- Outer panel of the cargo hatch on top of a delivery drone, lifted off at every loading.
- Opening: 436 long, 356 wide, corner radii 50 at the rear and 85 at the front, in a skin 1.6 mm thick.
- It continues the body's surface, which bulges by about 8 mm over the length and 7 over the width, and must lie flush.
- Below, a foam seal pushes up all round, and a rim carries it 1.7 mm under the outer face.
- A light frame of upright strips will be bonded under the panel to stiffen it, and a hook at its front edge.
- Two 6 mm latch studs pass through it, 30 ahead of the rear edge and 21 in from each side. Each pulls with about 25 N.
- Sun, showers, 35 °C. 40 a year.

The panel is a shallow double curve with no features of its own, which is just what vacuum forming does well. One mould serves all forty, and the sheet comes out in minutes.

I take ASA for its resistance to sunlight, 1.6 mm thick like the skin around it, so that the outer faces meet flush over the same rim. The stiffness comes from the bonded frame, so a thicker panel would only add weight.

The outline is the opening drawn in by 0.8 mm all round. That leaves room for paint and for tipping the hatch in over its front hook, while the foam inside does the sealing.

The stud holes are 6.3 mm, drilled in a jig before the router trims the edge. The sheet is formed larger than the panel, which leaves a flange to hold it by until then.

The part in CadQuery (millimetres):

```python
"""Main hatch, drawn at its place in the aircraft: x forward from the centre of lift, y to the left, z up from the floor. The opening's rear edge is at x = -142, its middle at y = 0."""

import math
import cadquery as cq

LINES = [
    (0, 779, 349, -633, 270, 100, 130, 38, 14.5, 7, 3.3),
    (45, 722, 347, -631, 271, 99, 127, 38, 18, 7, 3.3),
    (110, 624, 338, -624, 272, 97, 115, 36, 21, 7, 3.3),
    (200, 499, 328, -600, 274, 88, 88, 32, 23, 6, 3.3),
    (300, 356, 320, -548, 278, 76, 58, 29, 20, 4, 3.3),
    (400, 218, 313, -492, 281, 63, 40, 29, 15, 1.5, 3.3),
    (500, 118, 307, -458, 283, 52, 31, 29, 12, 0.5, 2.6),
    (620, 38, 301, -462, 284, 43, 26, 30, 10, 0, 2.4),
    (800, -72, 294, -518, 287, 35, 22, 30, 8, 0, 2.4),
    (1050, -222, 286, -601, 294, 27, 18, 30, 6.5, 0, 2.4),
    (1300, -371, 278, -685, 301, 20, 14, 30, 5, 0, 2.4),
    (1400, -431, 277, -719, 304, 17, 13, 31, 4.4, 0, 2.4),
    (1450, -472, 279, -738, 306, 14, 11, 33, 3.4, 0, 2.4),
    (1480, -517, 283, -753, 308, 11, 9, 35, 2.4, 0, 2.4),
    (1500, -574, 289, -765, 309, 7, 7, 37, 1.6, 0, 2.4),
]
BODY_SKIN = 1.6
SKY = 490
MAIN_HATCH = (-142, 294, -178, 178, 50, 85)
HATCH_GAP = 0.8
RIM_OUT = 10
LATCH_X = -112
LATCH_Y = 157
LATCH_D = 6


def fairing_curves():
    """The rows of both sides, and the second derivatives of the spline through each column."""
    rows = [(-r[0], *r[1:]) for r in LINES[:0:-1]] + LINES
    bend = [[0.0] * len(r) for r in rows]
    for _ in range(40):
        for i, (a, b, c) in enumerate(zip(rows, rows[1:], rows[2:]), 1):
            g, h = b[0] - a[0], c[0] - b[0]
            bend[i] = [(6 * ((r - q) / h - (q - p) / g) - g * m - h * n) / (2 * (g + h)) for p, q, r, m, n in zip(a, b, c, bend[i - 1], bend[i + 1])]
        bend[0], bend[-1] = bend[1], bend[-2]
    return rows, bend


ROWS, BEND = fairing_curves()


def station(y):
    """The row of LINES at any y."""
    i = min(max(sum(r[0] <= y for r in ROWS) - 1, 0), len(ROWS) - 2)
    h = ROWS[i + 1][0] - ROWS[i][0]
    b = (y - ROWS[i][0]) / h
    a = 1 - b
    return [a * p + b * q + ((a**3 - a) * m + (b**3 - b) * n) * h * h / 6 for p, q, m, n in zip(ROWS[i], ROWS[i + 1], BEND[i], BEND[i + 1])][1:]


def contour(y, u):
    """x and z on the section at y. u is 0 at the leading edge, 1 at the trailing edge on top and -1 below."""
    x0, z0, x1, z1, rise, sink, crest, nose, reflex, edge = station(y)
    s, p, t, chord = u * u, crest / 100, rise if u > 0 else sink, x0 - x1
    w = s * (1 - p) / (s * (1 - p) + p * (1 - s))
    q, blunt = 4 * w * (1 - w), nose * p * chord / (2 * t * t * (1 - p))
    half = t * math.copysign(math.sqrt(abs(q * (q + blunt * (1 - q) * (1 - w) ** 2))), q) + s * edge / 2
    return x0 - chord * s, z0 + (z1 - z0) * s - 12 * reflex * s**4 * (1 - s) + math.copysign(1, u) * half


def slopes(y, u):
    """The outward normal (not of unit length), and how x and z change along the span."""
    (xa, za), (xb, zb), (xc, zc), (xd, zd) = contour(y, u + 1e-4), contour(y, u - 1e-4), contour(y + 0.5, u), contour(y - 0.5, u)
    run = math.hypot(xa - xb, za - zb)
    nx, nz, dx, dz = (za - zb) / run, (xb - xa) / run, xc - xd, zc - zd
    return nx, -(nx * dx + nz * dz), nz, dx, dz


def surface(y, u, depth=0.0):
    """The point of the section at y that lies depth under the outer face."""
    x, z = contour(y, u)
    if not depth:
        return x, y, z
    nx, ny, nz, dx, dz = slopes(y, u)
    k = depth / math.hypot(1, ny)
    return x - k * (nx - ny * dx), y, z - k * (nz - ny * dz)


def around(x, y, side, depth=0.0):
    """The u at which the upper (side 1) or lower (-1) face passes x."""
    low, high = 0.0, 1.06
    for _ in range(24):
        u = (low + high) / 2
        low, high = (u, high) if surface(y, side * u, depth)[0] > x else (low, u)
    return side * u


def spot(x, y, side):
    """A place on the outer face, with z along its outward normal and x forward."""
    u = around(x, y, side)
    normal = cq.Vector(*slopes(y, u)[:3]).normalized()
    return cq.Plane(origin=surface(y, u), xDir=cq.Vector(1, 0, 0) - normal * normal.x, normal=normal)


def steps(a, b, count):
    return [a + (b - a) * k / count for k in range(count + 1)]


def curve(points):
    return cq.Edge.makeSpline([cq.Vector(*p) for p in points], parameters=list(range(len(points))))


def arc(y, side, depth, front, back, count=20):
    """The face at that depth, from x = front to x = back."""
    start, end = around(front, y, side, depth), around(back, y, side, depth)
    return curve([surface(y, u, depth) for u in steps(start, end, count)])


def between(a, b):
    return cq.Wire.assembleEdges([a, cq.Edge.makeLine(a.endPoint(), b.endPoint()), b, cq.Edge.makeLine(b.startPoint(), a.startPoint())])


def layer(ys, side, outer, inner, front, back, count=20):
    """The solid between two depths under one face, lofted through the sections at ys."""
    return cq.Solid.makeLoft([between(arc(y, side, outer, front, back, count), arc(y, side, inner, front, back, count)) for y in ys])


def prism(shape, inset=0.0):
    """The plan of a hatch, drawn in by inset, standing up through the whole aircraft."""
    back, front, right, left, back_r, front_r = shape
    return (
        cq.Workplane("XY")
        .center((back + front) / 2, (right + left) / 2)
        .rect(front - back - 2 * inset, left - right - 2 * inset)
        .extrude(SKY)
        .edges("|Z and <X")
        .fillet(back_r - inset)
        .edges("|Z and >X")
        .fillet(front_r - inset)
    )


def under(shape, outer, inner):
    """A layer of the upper face, larger than that hatch."""
    back, front, right, left = shape[:4]
    margin = RIM_OUT + 6
    return layer(steps(right - margin, left + margin, round((left - right) / 22)), 1, outer, inner, front + margin, back - margin, 10)


latch_hole = cq.Workplane(spot(LATCH_X, LATCH_Y, 1)).circle((LATCH_D + 0.3) / 2).extrude(5, both=True)

hatch = (
    cq.Workplane(obj=under(MAIN_HATCH, 0, BODY_SKIN))
    .intersect(prism(MAIN_HATCH, HATCH_GAP))
    .cut(latch_hole)
    .cut(latch_hole.mirror("XZ"))
)

result = hatch
```
